A gear motor turns a feed auger, and the spiral has no shaft of its own. Design the piece that joins them.

Distances run from the motor's face:
- The shaft is 12 mm in diameter and ends at 38 mm. Its last 18 mm have a flat, 5 mm from the axis.
- A fixed cap with a seal surrounds the shaft up to 17 mm.
- The spiral is stainless flat bar coiled on edge, 46 mm inside and 70 mm outside, with a pitch of 44 mm. Your piece alone carries it.

The motor gives 5 N m at 20 rpm and 12 N m in a jam. Feed pushes the spiral back toward the motor. The piece sits among damp, salty pellets. A mechanic must be able to take it off the shaft. We build 800 a year.

Thrust and torque take separate paths here. The bore is blind and 19 mm deep, so its floor stands on the shaft's end and the thrust goes straight into the shaft. The hub's rear face then lies 19 mm from the motor, 2 mm clear of the cap.

Torque goes through an M6 set screw on the flat, 10 mm from the rear face. The thick wall gives a 16 mm screw about 15 mm of thread, and loosening that one screw frees the hub.

It is turned from 304, which welds to the spiral and stands damp feed. The outside is 46 mm, the spiral's inner diameter. A length of 30 mm carries more than half a turn of the spiral, for a long weld. Both ends have 0.8 mm chamfers.

The part in build123d (millimetres):

```python
"""Auger hub. The origin lies amid its rear face, 19 mm from the motor's face, and Z points away from the motor.

BODY_START and HUB_START count from a point on the shaft's axis, 65 mm from the motor's face.
"""

from build123d import *

ON_BASE = (Align.CENTER, Align.CENTER, Align.MIN)
EDGE_BREAK = 0.8  # on turned pieces
BODY_START = -62
CAP_FLANGE_T = 3
SHAFT_D = 12
SHAFT_L = 38
HUB_D, HUB_L, HUB_START, HUB_SCREW = 46, 30, -46, 10
HUB_BORE_L = SHAFT_L + BODY_START - CAP_FLANGE_T - HUB_START  # the hub stands on the shaft's end


def drill(point, way, d, depth):
    """A hole from point along way."""
    add(Solid.make_cylinder(d / 2, depth, Plane(origin=point, z_dir=way)), mode=Mode.SUBTRACT)


with BuildPart() as hub:
    Cylinder(HUB_D / 2, HUB_L, align=ON_BASE)
    Cylinder(SHAFT_D / 2, HUB_BORE_L, align=ON_BASE, mode=Mode.SUBTRACT)
    ends = hub.faces().sort_by(Axis.Z)
    chamfer(ends[0].edges() + ends[-1].edges(), EDGE_BREAK)
    drill((0, 0, HUB_SCREW), (0, -1, 0), 6, HUB_D)  # M6, on the shaft's flat

result = hub.part
```
